- A soft layer between a walker's base plate and the casing that holds a living culture, to soften the jolt of each step.
- Plate and casing flange are both pentagons with 46 mm sides and 3 mm corners, one side facing heading 270 degrees.
- Dowels of 3 mm on a 44 mm circle at 42, 102, 222 and 282 degrees stand 6.3 mm out of the plate. They pass a 0.5 mm mesh and this layer, and must enter the casing by at least 2.5 mm.
- M2.5 x 12 screws on a 71 mm circle at 18, 90, 234 and 306 degrees clamp 2.5 mm of flange, this layer, the mesh and 1.6 mm of plate. They must come at least one pitch (0.45 mm) out of a 3.5 mm nut.
- Four sponge cushions, 10.4 mm across, stand on it, centred on a 45 mm circle at 17, 127, 197 and 307 degrees.
- Five a year, indoors.

Dowels and screws limit the thickness: the dowels leave 3.3 mm and the screws 3.45 mm. Rubber sheet of 3 mm is a stock size just under both. The dowels then enter the casing by 2.8 mm, and the screws stand 0.9 mm out of their nuts.

The outline follows the flange, so the whole face is supported and nothing sticks out. Holes of 3.2 mm clear the dowels and holes of 2.9 mm clear the screws; the rubber between the dowel holes stays whole as a floor for the cushions, which clear those holes by over 2 mm. The screws should only nip the pad, since crushed rubber damps little.

A flat shape with eight holes suits the laser, which needs no tool for five pieces a year. The rubber must be free of chlorine: neoprene gives off hydrogen chloride under the laser. How much of a step's jolt it takes out is to be tested.

The part in CadQuery (millimetres):

```python
"""Damping pad."""

import math
import cadquery as cq

SIDES = 5
STEP = 360 / SIDES
HUB_SIDE = 30
HUB_FACE = HUB_SIDE / 2 / math.tan(math.radians(STEP / 2))
DOWEL_D = 3
DOWEL_CIRCLE = 44
DOWEL_ANGLE = 60
FIT = 0.1  # play a side round the dowels
FLANGE_SIDE = 46
FLANGE_CORNER = 3
FLANGE_FACE = HUB_FACE * FLANGE_SIDE / HUB_SIDE
DAMPER_THICKNESS = 3
SCREW_CIRCLE, SCREW_HOLE = 71, 2.9
SCREW_ANGLES = (18, 90, 234, 306)
MODULE_TURN = -18
SCREW_SPOTS = [(SCREW_CIRCLE / 2 * math.cos(math.radians(a)), SCREW_CIRCLE / 2 * math.sin(math.radians(a))) for a in SCREW_ANGLES]
DOWEL_TURNS = [MODULE_TURN + half + side * DOWEL_ANGLE for half in (0, 180) for side in (-1, 1)]
DOWEL_SPOTS = [(DOWEL_CIRCLE / 2 * math.cos(math.radians(a)), DOWEL_CIRCLE / 2 * math.sin(math.radians(a))) for a in DOWEL_TURNS]
DOWEL_HOLE = DOWEL_D + 2 * FIT


def pentagon(face, corner, thickness):
    """A pentagon with one side toward -y, face from its centre."""
    return (
        cq.Workplane("XY")
        .polygon(SIDES, 2 * face / math.cos(math.radians(STEP / 2)))
        .extrude(thickness)
        .rotate((0, 0, 0), (0, 0, 1), 90)
        .edges("|Z")
        .fillet(corner)
    )


# The flange's outline with the holes for the plate's dowels.
result = (
    pentagon(FLANGE_FACE, FLANGE_CORNER, DAMPER_THICKNESS)
    .faces(">Z")
    .workplane(origin=(0, 0, 0))
    .pushPoints(SCREW_SPOTS)
    .hole(SCREW_HOLE)
    .faces(">Z")
    .workplane(origin=(0, 0, 0))
    .pushPoints(DOWEL_SPOTS)
    .hole(DOWEL_HOLE)
)
```
